Lower half of a drone's slide-in battery case. It carries the circuit board and, on that, 55 g of cells.

Datum: x from the centreline, y toward the tail, z up from the ground; mm.

- Tunnel: 30.9 wide, floor z 18.4, front end y −20. Behind y 47 the case fills the body's tail: x ±21, rear face y 55 at the middle, R150.
- Lid: same outline, joined for good at z 23.6.
- Board: x ±11.6, y −18.6 to 53.3, underside z 21.2, holes 1.6 at (±9, −15.5), chips below.
- Openings centred on z 23.6: front contacts 11.2 wide; rear USB-C socket at x −4.5; rear key 4 × 2.1 at x 6.5.
- A tooth in the body's mouth, x 12.7 to 15.1, top z 19.8, must block a pack that is upside down.
- Each side latch has a leg at x 14.6 to 19.6, y 48.5 to 52.3, z 22.6 to 24.3, sliding 1.4 inward.
- 100,000 a year.

The case is closed once and must stay closed, so I weld it. ABS welds well with ultrasound and moulds in a straight pull.

A tongue 0.4 mm high runs round the joint and locates the lid. On it stands a sharp bead, 0.45 mm wide and 0.3 mm high, that melts first.

The floor is 1.2 mm thick. Ribs hold the board 1.5 mm above it, which leaves room for the chips, and two 1.5 mm pegs place it by its holes.

A groove along one lower edge passes over the tooth with 0.3 mm to spare. The lid has none, so a pack turned over meets the tooth with solid plastic. A wall 1.1 mm thick closes the groove from the inside.

Behind, small ribs guide each latch's leg and stop it on its way out. All notches open at the joint, so no slides are needed.

The model, in FreeCAD:

```python
"""Battery bottom."""

import math

import FreeCAD as App
import Part
from FreeCAD import Vector

WALL = 1.2
DRAFT, ROUND_DRAFT = 0.7, 1.3
PLAY = 0.1
SIDES = (1, -1)
HALF_W = 21
TAIL_PLAN = [(HALF_W, 53.8, 2), (0, 55.4, 150)]
PACK_HALF, PACK_Z, PACK_Y, PACK_SEAM, CAP_Y = 15.2, (18.5, 43.3), -20, 23.6, 47
PACK_BOARD_Z = 21.2
PACK_STEP, WELD_BEAD = 0.4, (0.45, 0.3)  # the seam's tongue; the width and height of its energy director
GROOVE_X = (12.4, 15.4)
GROOVE_Z = 20.1
LATCH_Z = 32.3
LATCH_H = 17.2
LATCH_Y = (48.5, 52.3)
LATCH_SEAT = 13
LATCH_LEG = (14.6, 19.58)
LATCH_LEG_T = 1.1
LATCH_MIDDLE = sum(LATCH_Y) / 2
KEY_X = 6.5
USB_X = -4.5
PLUG_HALF = 5.6


def tan(degrees):
    return math.tan(math.radians(degrees))


def rect(x0, x1, y0, y1):
    (x0, x1), (y0, y1) = sorted((x0, x1)), sorted((y0, y1))
    return [(x0, y0, 0), (x1, y0, 0), (x1, y1, 0), (x0, y1, 0)]


def both(half):
    """The whole of an outline that is given for x >= 0."""
    return [*half, *((-x, *rest) for x, *rest in reversed(half) if x)]


def pairs(places):
    return [(side * x, *rest) for x, *rest in places for side in SIDES]


def outline(corners, inset=0.0, z=0.0, least=0.2):
    """A closed wire through counterclockwise corners (x, y, radius), moved inward by inset. No radius shrinks under least."""
    points, count = [Vector(x, y, z) for x, y, _ in corners], len(corners)
    ways = [(points[(k + 1) % count] - points[k]).normalize() for k in range(count)]
    turns = []
    for k, corner in enumerate(corners):
        a, b = ways[k - 1], ways[k]
        turn = a.cross(b).z
        tip = points[k] + (b - a) * (inset / turn)
        if not corner[2]:
            turns.append([tip])
            continue
        radius = max(corner[2] - math.copysign(1, turn) * inset, least)
        half = math.acos(a.dot(b)) / 2
        middle = tip + (b - a).normalize() * (radius * (1 / math.cos(half) - 1))
        turns.append([tip - a * (radius * math.tan(half)), middle, tip + b * (radius * math.tan(half))])
    edges = []
    for k, turn in enumerate(turns):
        if len(turn) == 3:
            edges.append(Part.Arc(*turn).toShape())
        edges.append(Part.LineSegment(turn[-1], turns[(k + 1) % count][0]).toShape())
    return Part.Wire(edges)


def prism(corners, z0, z1, inset=0.0, draft=DRAFT):
    """An outline drawn at z0 and extruded to z1, narrowing by the draft."""
    if not draft:
        return Part.Face(outline(corners, inset, z0)).extrude(Vector(0, 0, z1 - z0))
    return Part.makeLoft([outline(corners, inset, z0), outline(corners, inset + abs(z1 - z0) * tan(draft), z1)], True, True)


def peg(x, y, d, z0, z1):
    """A round boss, d across at z0, narrowing toward z1 by the draft."""
    length = z1 - z0
    return Part.makeCone(d / 2, d / 2 - length * tan(ROUND_DRAFT), length, Vector(x, y, z0))


def box(x0, x1, y0, y1, z0, z1):
    return Part.makeBox(x1 - x0, y1 - y0, z1 - z0, Vector(x0, y0, z0))


def and_mirror(shape):
    return [shape, shape.mirror(Vector(0, 0, 0), Vector(1, 0, 0))]


def pack_plan():
    return both([(PACK_HALF, PACK_Y, 1.5), (PACK_HALF, CAP_Y, 0), (HALF_W, CAP_Y, 0), *TAIL_PLAN])


def pack_room():
    """The inside of the lower half."""
    return prism(pack_plan(), PACK_SEAM + 1, PACK_Z[0] + WALL, WALL)


def pack_openings():
    """Notches in the seam for the contact socket, the USB-C socket and the power button."""
    notches = [(-PLUG_HALF - PLAY, PLUG_HALF + PLAY, PACK_Y - 1, PACK_Y + 1.5, 1.7),
               (USB_X - 4.6, USB_X + 4.6, 52.6, 57, 1.75), (KEY_X - 2.2, KEY_X + 2.2, 52.6, 57, 1.25)]
    return [box(x0, x1, y0, y1, PACK_SEAM - high, PACK_SEAM + 1) for x0, x1, y0, y1, high in notches]


def pack_step():
    """The tongue all round the seam, which locates the halves for the weld."""
    return prism(pack_plan(), PACK_SEAM - 0.5, PACK_SEAM + PACK_STEP, WALL / 2, 0)


def energy_director():
    """A sharp bead on the tongue, drawn as moulded: it melts into the lid as the halves are welded."""
    (width, height), top = WELD_BEAD, PACK_SEAM + PACK_STEP
    outer, inner = (prism(pack_plan(), top, top + height, WALL * 0.75 - way * width / 2, way * 30) for way in SIDES)
    return outer.cut(inner)


def pack_groove():
    return prism(rect(*GROOVE_X, PACK_Y - 5, 60), PACK_Z[0] - 1, GROOVE_Z, draft=1)


def pack_pegs():
    return pairs([(9, -15.5)])


def leg_guides(z0, z1):
    """The ribs each side of a latch's leg."""
    return [prism(rect(LATCH_SEAT + 0.2, HALF_W, y + way * PLAY, y + way * 2), z0, z1, draft=-0.55) for y, way in zip(LATCH_Y, (-1, 1))]


inside, floor = prism(pack_plan(), PACK_SEAM, PACK_Z[0] + WALL / 2, WALL / 2), PACK_Z[0] + WALL / 2
leg = LATCH_Z - LATCH_H / 2 - LATCH_LEG_T - PLAY

case = prism(pack_plan(), PACK_SEAM, PACK_Z[0])
case = case.makeChamfer(0.4, [e for e in case.Edges if e.CenterOfMass.z < PACK_Z[0] + 0.01])
case = case.fuse([pack_step(), energy_director()])
case = case.cut(pack_room())

ribs = and_mirror(prism(rect(10.3, 11.3, -11, 46), floor, PACK_BOARD_Z, draft=1))  # ribs under the board
case = case.fuse(ribs)
wall = box(GROOVE_X[0] - WALL, GROOVE_X[1] + WALL, PACK_Y, 60, floor, PACK_BOARD_Z).common(inside)  # the wall over the groove
case = case.fuse(wall)
for x, y in pack_pegs():
    case = case.fuse([peg(x, y, 3, floor, PACK_BOARD_Z), peg(x, y, 1.5, PACK_BOARD_Z, PACK_BOARD_Z + 1.6)])

bed = prism(rect(LATCH_SEAT + 0.2, HALF_W, LATCH_MIDDLE - 0.5, LATCH_MIDDLE + 0.5), leg, floor, draft=-0.5)
end = prism(rect(LATCH_LEG[1] + 0.03, HALF_W, LATCH_Y[0] - 1, LATCH_Y[1] + 1), PACK_SEAM, floor, draft=-0.55)
case = case.fuse([copy for rib in (*leg_guides(PACK_SEAM, floor), bed, end) for copy in and_mirror(rib.common(inside))])  # the way for each latch's lower leg
case = case.cut(and_mirror(box(LATCH_LEG[0], HALF_W + 1, LATCH_Y[0] - 0.3, LATCH_Y[1] + 0.3, PACK_SEAM, PACK_SEAM + 2)))
case = case.cut([*pack_openings(), pack_groove()])

result = case.removeSplitter()
Part.show(result)
```
